The cross pin in a gripper, a 6 m6 dowel, must be steered at both ends so that the piston rod feels no side load. Each end runs in a 10 mm wide slot through a hard-anodised aluminium wall that lies 12.25 to 21 mm from the mid plane; the slot has a 0.4 mm chamfer at its outer mouth and round ends, 8 mm beyond the pin's centre at either end of its 23.3 mm travel, with a roller inboard up to 12.15 mm and a cover plate at 21 mm. The side load reaches 1,260 N at 120 mm/s, with grease; make it 3,000 a year.

A round roller would touch the aluminium along a line, with some 760 MPa under 1,260 N. I need flat contact instead.

So this is a ring of 11.5 mm with two flats ground to 9.92 mm across. Each flat is 5.8 mm high and bears over about 8.2 mm of wall, which brings the pressure down to 26 MPa. The 0.08 mm of play lets it slide without letting the pin wander. Its ends stay round and clear the slot's ends at both stops.

It is 8.5 mm long in an 8.75 mm wall, so roller and cover plate hold it in place without a clip. The 6.04 mm bore sits loose on the pin, and the piece turns until its flats lie true.

I turn it from 100Cr6, mill the flats, harden it, and grind bore and flats.

CAD program (build123d, mm):

```python
"""Slider. The pin runs along z and the flats face x; the inboard end lies on z = 0, about 12.4 mm from the mid plane."""

from build123d import *

LEAD = 0.4  # lead-in chamfers
CAM_PIN_D = 6
PIN_PLAY = 0.04  # the dowels are m6, so their holes carry the play
SLIDER_D, SLIDER_FLATS, SLIDER_L = 11.5, 9.92, 8.5
LOW = (Align.CENTER, Align.CENTER, Align.MIN)


def bush(d, length):
    with BuildPart(mode=Mode.PRIVATE) as ring:
        Cylinder(d / 2, length, align=LOW)
        Hole((CAM_PIN_D + PIN_PLAY) / 2)
        chamfer(ring.edges().filter_by(GeomType.CIRCLE), LEAD)
    return ring.part


blank = bush(SLIDER_D, SLIDER_L)
with BuildPart() as slider:
    add(blank)
    Box(SLIDER_FLATS, SLIDER_D + 1, SLIDER_L, align=LOW, mode=Mode.INTERSECT)

result = slider.part
```
